Needed: the outer shell of a hair straightener's swinging arm, 200,000 a year. Sizes in mm; x from the product's cord end, z from this arm's rim, negative toward its back.
- It matches a fixed arm 28 wide and 15 deep that ends at x 253.5. A fixed rear body ends at x 44.
- It turns 15° on a Ø3 pin at x 34, z −3.2, between cheeks 15.3 apart. A ledge at x 27 stops it.
- A 30 N opening pull at x 124, with the opening spring's push, puts 430 N on the ledge. Flying open brings 84 mJ, 10,000 times.
- A 150 N squeeze at x 124 is borne by the pin and by the plate at x 199.
- Two Ø1.1 leads cross the hinge inside it.
- Inner cover and tip cap, 1.6 thick, lie flush in the rim. Screws at x 71 (from outside) and 151.5; cap Ø11 × 3.6 at x 73.
- Cushions Ø5 at x 177 and 221, base z −12.8.
- The rim reaches 150 °C.

This arm is hinged to the fixed one by a tongue narrow enough for the cheeks. The tongue is 14.8 mm wide and 7.5 mm high, and is moulded in one with the half-round shell in glass-filled PBT.

A 9 mm channel along it takes the leads and leaves walls of 2.9 mm and a floor of 2.2 mm. The weakest section is at the eye: 430 N × 7 mm on about 48 mm³ gives 62 MPa. Blows come on top of that, so the root has a 1 mm radius, and two 2 mm gussets carry the walls on to x 61 in the back. The blow's margin still needs a life test.

The eye is reamed to 3.04 mm, so the arm turns freely with little skew. The shell's rear end leans 13.5°: a square end would swing back to x 41 and strike the fixed body. The rim is stepped 1.6 mm for the cover and cap, and cupped seats hold the cushions.

The part in FreeCAD (millimetres):

```python
"""Short shell."""

from math import cos, hypot, radians, sin, sqrt, tan

import FreeCAD as App
import Part
from FreeCAD import Vector

LENGTH, DEPTH = 253.5, 15
WIDTH = 28
WALL = 1.8
THIN = 1.2
PLAY = 0.1
LIP, REBATE = 1, 1.6  # the step in the rim that takes the inner covers
DRAFT, SHELL_DRAFT = 1, 1.5
NOSE_R, EDGE_R = 14, 1.2  # corners of the outline at the tip; the cord end's creases
ROOT_R = 0.5  # at the foot of bosses
NOSE_X, NOSE_BACK, NOSE_DOWN = 240.5, 24, 56  # where the nose starts to fall, and the centre of its curve from there
OVAL_X, OVAL_L, OVAL_W, OVAL_DEEP = 223, 43, 6, 0.3
GAP, OPEN = 4.4, 15  # between the rims when shut; angle at rest
SHORT_START = 44.3
PIVOT_X = 34
PIVOT_Z = 7.6
PIN_L = 22
EYE_D = 3.04
TONGUE_START, TONGUE_W, TONGUE_H, TONGUE_WALL, TONGUE_FLOOR, TONGUE_R = 25, 15, 7.5, 3, 2.2, 1
GUSSET_END, GUSSET_T = 61, 2
SPRING_X = 71
CAP_D = 11
CAP_WELL = 3.7
SHORT_CAP_X = 73
PILOT = 1.75
CLEAR = 2.5
BOSS_D = 4.6
FRONT_SCREW_X = 151.5
SCREW_SEAT = -4.4
PLATE_X = 199
WEB = 1
SQUEEZE = 0.5  # the cushions are drawn this far into what they press on
TRAY_FLOOR = -8.3
CUSHION_D, CUSHION_H, CUSHION_X = 5, 5, 22  # 40 Shore A: a plate sinks from 7 N and is down at 18 N
ROOT = THIN - DEPTH  # bosses start here, inside the shell's wall
EYE_Z = GAP - PIVOT_Z
CAP_SEAT = CAP_WELL - DEPTH
CUSHION_SEAT = TRAY_FLOOR + SQUEEZE - CUSHION_H


def edges_within(shape, low, high):
    """The edges that lie wholly in the box between two corners."""
    box = App.BoundBox(*low, *high)
    return [edge for edge in shape.Edges if box.isInside(edge.BoundBox)]


def post(x, d, root, end):
    """A drafted boss or well on the centre line, d across at its end."""
    height = end - root
    foot_r = d / 2 + height * tan(radians(DRAFT))
    return Part.makeCone(foot_r, d / 2, height, Vector(x, 0, root))


def boss(body, x, d, end):
    """A post that grows out of a wall, rounded at its foot."""
    body = body.fuse(post(x, d, ROOT - PLAY, end))
    foot = edges_within(body, (x - d, -d, ROOT), (x + d, d, end - PLAY))
    return body.makeFillet(ROOT_R, foot)


def bore(x, d, z0, z1):
    return Part.makeCylinder(d / 2, z1 - z0, Vector(x, 0, z0))


def rib(x, y, length, width, root, end):
    """A rib or pocket with 0.6 of the usual draft, length by width at its end."""
    grow = abs(end - root) * tan(radians(0.6 * DRAFT))
    sections = []
    for z, more in ((root, grow), (end, 0)):
        dx, dy = length / 2 + more, width / 2 + more
        corners = [
            Vector(x - dx, y - dy, z),
            Vector(x + dx, y - dy, z),
            Vector(x + dx, y + dy, z),
            Vector(x - dx, y + dy, z),
        ]
        sections.append(Part.makePolygon(corners + corners[:1]))
    return Part.makeLoft(sections, True, True)


def beyond(origin, normal, offset=0):
    """All that lies on the normal's side of a plane across the arm."""
    base = origin + Vector(normal).normalize() * offset
    return Part.makeCylinder(2 * LENGTH, 2 * LENGTH, base, normal)


def plan(inset, z):
    """An arm's outline at height z, before the round back trims its sides."""
    tip, side, r = LENGTH - inset, (WIDTH + 1) / 2 - inset, NOSE_R - inset
    x, y = tip - r, side - r
    diagonal = r * cos(radians(45))
    right = Part.Arc(Vector(x, -side, z), Vector(x + diagonal, -y - diagonal, z), Vector(tip, -y, z))
    front = Part.LineSegment(Vector(tip, -y, z), Vector(tip, y, z))
    left = Part.Arc(Vector(tip, y, z), Vector(x + diagonal, y + diagonal, z), Vector(x, side, z))
    back = Part.makePolygon(
        [Vector(x, side, z), Vector(inset, side, z), Vector(inset, -side, z), Vector(x, -side, z)]
    )
    return Part.Wire([right.toShape(), front.toShape(), left.toShape()] + back.Edges)


def hull(inset=0):
    """The short arm's solid form from its slanted end on, inset from its skin.

    The nose's facets meet the round back in a sharp diagonal crease."""
    a = radians(SHELL_DRAFT)
    radius = (WIDTH / 2 - DEPTH * tan(a)) / (1 / cos(a) - tan(a))
    side, low = (radius - inset) * cos(a), radius - DEPTH - (radius - inset) * sin(a)
    height = DEPTH + 1
    outline = Part.makeLoft([plan(inset, 0), plan(inset + height * tan(a), -height)], True, True)

    p1, p2 = Vector(-1, -side, low), Vector(-1, side, low)
    back = Part.Arc(p1, Vector(-1, 0, inset - DEPTH), p2).toShape()
    rim = Part.makePolygon(
        [p2, Vector(-1, side - low * tan(a), 0), Vector(-1, low * tan(a) - side, 0), p1]
    )
    form = Part.Face(Part.Wire([back] + rim.Edges)).extrude(Vector(LENGTH + 2, 0, 0))
    form = form.common(outline)
    form = form.common(
        beyond(Vector(SHORT_START, 0, 0), Vector(1, 0, tan(radians(OPEN - SHELL_DRAFT))), inset)
    )
    if inset <= LIP:
        end = min(form.Faces, key=lambda face: face.CenterOfMass.x)
        crease = min(end.Edges, key=lambda edge: edge.CenterOfMass.z)
        form = form.makeFillet(EDGE_R - inset, [crease])
    return form


def under_face(drop=0):
    """All that lies more than drop below an arm's inner face, which falls away at the nose."""
    r, top = hypot(NOSE_BACK, NOSE_DOWN) - drop, NOSE_DOWN - drop
    centre = Vector(NOSE_X - NOSE_BACK, -WIDTH, -NOSE_DOWN)
    p1 = centre + Vector(sqrt(r**2 - top**2), 0, top)
    p2 = centre + Vector(r * cos(radians(45)), 0, r * sin(radians(45)))
    p3 = centre + Vector(r, 0, 0)
    nose = Part.Arc(p1, p2, p3).toShape()
    rest = Part.makePolygon([p3, centre + Vector(-LENGTH, 0, 0), centre + Vector(-LENGTH, 0, top), p1])
    return Part.Face(Part.Wire([nose] + rest.Edges)).extrude(Vector(0, 2 * WIDTH, 0))


def slot(x, length, width, z0, z1):
    """A round-ended slot along the centre line, length overall."""
    r = width / 2
    x0, x1 = x - length / 2 + r, x + length / 2 - r
    edges = [
        Part.LineSegment(Vector(x0, -r, z0), Vector(x1, -r, z0)),
        Part.Arc(Vector(x1, -r, z0), Vector(x1 + r, 0, z0), Vector(x1, r, z0)),
        Part.LineSegment(Vector(x1, r, z0), Vector(x0, r, z0)),
        Part.Arc(Vector(x0, r, z0), Vector(x0 - r, 0, z0), Vector(x0, -r, z0)),
    ]
    return Part.Face(Part.Wire([edge.toShape() for edge in edges])).extrude(Vector(0, 0, z1 - z0))


# A half-round back of even wall, with the seat of one screw cap
room = hull(WALL).cut(post(SHORT_CAP_X, CAP_D + 2 * THIN, -DEPTH, CAP_SEAT + THIN))
shell = hull().cut(room).cut(bore(SHORT_CAP_X, CAP_D, -DEPTH - 1, CAP_SEAT))

# Rebate, nose, oval, cushion seats and the inner cover's fixings
oval = slot(OVAL_X, OVAL_L, OVAL_W, -DEPTH - 1, WALL - DEPTH).cut(hull(OVAL_DEEP))
rebate = hull(LIP).cut(under_face(REBATE))
shell = shell.cut(oval).cut(rebate).common(under_face())
for x in (PLATE_X - CUSHION_X, PLATE_X + CUSHION_X):
    shell = boss(shell, x, CUSHION_D + 2 * THIN, CUSHION_SEAT + THIN)
    shell = shell.cut(bore(x, CUSHION_D, CUSHION_SEAT, 0))
shell = boss(shell, FRONT_SCREW_X, BOSS_D, SCREW_SEAT - THIN)
shell = shell.cut(bore(FRONT_SCREW_X, PILOT, WALL - DEPTH, 0))
shell = shell.cut(bore(SPRING_X, CLEAR, CAP_SEAT - 1, 0))

reach, top = SHORT_START + 2 * WALL - TONGUE_START, Vector(SHORT_START + WALL, 0, -REBATE - 3 * PLAY)
tongue = rib(TONGUE_START + reach / 2, 0, reach, TONGUE_W - 2 * PLAY, 0, -TONGUE_H).cut(hull(WALL / 2))

# carry the tongue's walls on into the shell's back
gusset_x, gusset_y = (SHORT_START + GUSSET_END) / 2, (TONGUE_W - TONGUE_WALL) / 2
gussets = (
    rib(gusset_x, gusset_y, GUSSET_END - SHORT_START, GUSSET_T, -DEPTH, top.z)
    .fuse(rib(gusset_x, -gusset_y, GUSSET_END - SHORT_START, GUSSET_T, -DEPTH, top.z))
    .cut(beyond(Vector(top.x + WEB, 0, top.z), Vector(top.z - ROOT, 0, GUSSET_END - top.x - WEB)))
    .common(hull(2 * WALL / 3))
)

shell = shell.fuse(tongue).removeSplitter()
tongue_root = edges_within(
    shell,
    (SHORT_START - 1, -TONGUE_W / 2 - 1, -TONGUE_H - 1),
    (SHORT_START + 2 * WALL, TONGUE_W / 2 + 1, 1),
)
shell = shell.makeFillet(TONGUE_R, tongue_root)  # the root takes the blow when the jaws fly open
shell = shell.fuse(gussets)
shell = shell.cut(
    rib(TONGUE_START + WALL + reach / 2, 0, reach, TONGUE_W - 2 * TONGUE_WALL, 0, TONGUE_FLOOR - TONGUE_H)
)  # the leads' way
shell = shell.cut(
    Part.makeCylinder(EYE_D / 2, PIN_L, Vector(PIVOT_X, -PIN_L / 2, EYE_Z), Vector(0, 1, 0))
)

result = shell.removeSplitter()
Part.show(result)
```
